Between two joints of a powered glove finger, a stiff link must hold the ends of two air actuators above the cloth. Three are used per glove, 60,000 a year.

Datum: the cloth's surface, midway under the rear actuator's end plane.

- Both actuator ends lie on an axis 13 mm above the cloth, 16 mm apart.
- A rigid air fitting, 14.96 mm long between its shoulders, sits between them. It has a centring lip at each end, 10.3 mm in diameter and 0.4 mm long. Its shoulders are 11.6 mm across.
- Actuator necks of 8.5 mm must pass into the fitting from both ends.
- A soft pad covers the base. It has an 8 mm wide channel and a 3.4 mm stud at x = 8, which must hold in the base.
- Either end may be pulled outward along the axis with 17 N.
- Sweat, daily use. The base is glued to cloth.

The pull acts 13 mm above the cloth, so the link is mainly a pair of bent legs. I make it from 1 mm stainless 304 strip, which resists sweat. At 60,000 a year it can be pierced, notched, bent and cut off in one progressive die.

Each leg ends in a ring with a 10.4 mm hole, 0.1 mm over the fitting's lip, and an outside of 13.4 mm. That leaves 1.5 mm of steel all round, and the shoulders bear on it. The necks pass well clear of the edge. Square legs would leave the fitting 15 − 14.96 = 0.04 mm of play between them. So I bend each leg 0.7° past square: that brings its ring 12.5 × tan 0.7° = 0.15 mm inward, and the fitting springs it back by 0.15 − 0.02 = 0.13 mm. Legs and base together yield to this at about 8 N. A pull of 17 N on one end adds half to that leg and relieves the other by half, so the pulled leg carries 8 + 8.5, or about 17 N.

The leg is 6 mm wide below the ring and widens to 8 mm at its foot, where bending is greatest: 17 × 12.5 = 212 N mm over 8 × 1²/6 mm³ is 159 MPa. The base is 8 mm wide to fill the pad's channel. A 3 mm hole in its middle grips the 3.4 mm stud. At mid-length an evenly glued base carries about half of the moment: 106 N mm over 5 × 1²/6 mm³ is 127 MPa.

The model, in build123d:

```python
"""Short bracket."""

import math
from build123d import *

RING_HEIGHT = 13  # axis of the bellows above the cloth
RING_D, RING_HOLE_D = 13.4, 10.4
STRIP = 1  # stainless strip of the brackets, and its inner bend radius; 17 N on a ring gives 160 MPa
BRACKET_WIDTH, BRACKET_CORNER, LEG_WIDTH, LEG_FOOT = 8, 1.5, 6, 3
SHORT_LENGTH = 16
TOE_IN = 0.7  # degrees; each leg is bent so far past square, and springs onto the fitting
STUD_D = 3  # hole in each bracket's base for the stud of its pad
LEG_TOP = RING_HEIGHT - math.sqrt(RING_D**2 - LEG_WIDTH**2) / 2
length = SHORT_LENGTH
rings = 2

top, middle = RING_HEIGHT + RING_D, STRIP / 2
lean = (top - middle) * math.tan(math.radians(TOE_IN))  # of each leg inward, at the top of its line
with BuildPart() as part:
    with BuildSketch(Plane.XZ):
        with BuildLine():
            FilletPolyline((lean, top), (0, middle), (length, middle), *[(length - lean, top)] * (rings - 1), radius=STRIP + middle)
        trace(line_width=STRIP)
    extrude(amount=RING_D, both=True)
    with BuildSketch(Plane.YZ):
        side = [(BRACKET_WIDTH / 2, -1), (BRACKET_WIDTH / 2, LEG_FOOT), (LEG_WIDTH / 2, LEG_TOP)]
        Polygon(*side, *[(-y, z) for y, z in side[::-1]], align=None)
        with Locations((0, RING_HEIGHT)):
            Circle(RING_D / 2)
            Circle(RING_HOLE_D / 2, mode=Mode.SUBTRACT)
    extrude(amount=2 * length, both=True, mode=Mode.INTERSECT)
    with Locations((length / 2, 0, 0)):
        Hole(STUD_D / 2)
    if rings == 1:
        fillet(part.edges().filter_by(Axis.Z).group_by(Axis.X)[-1], BRACKET_CORNER)

result = part.part
```
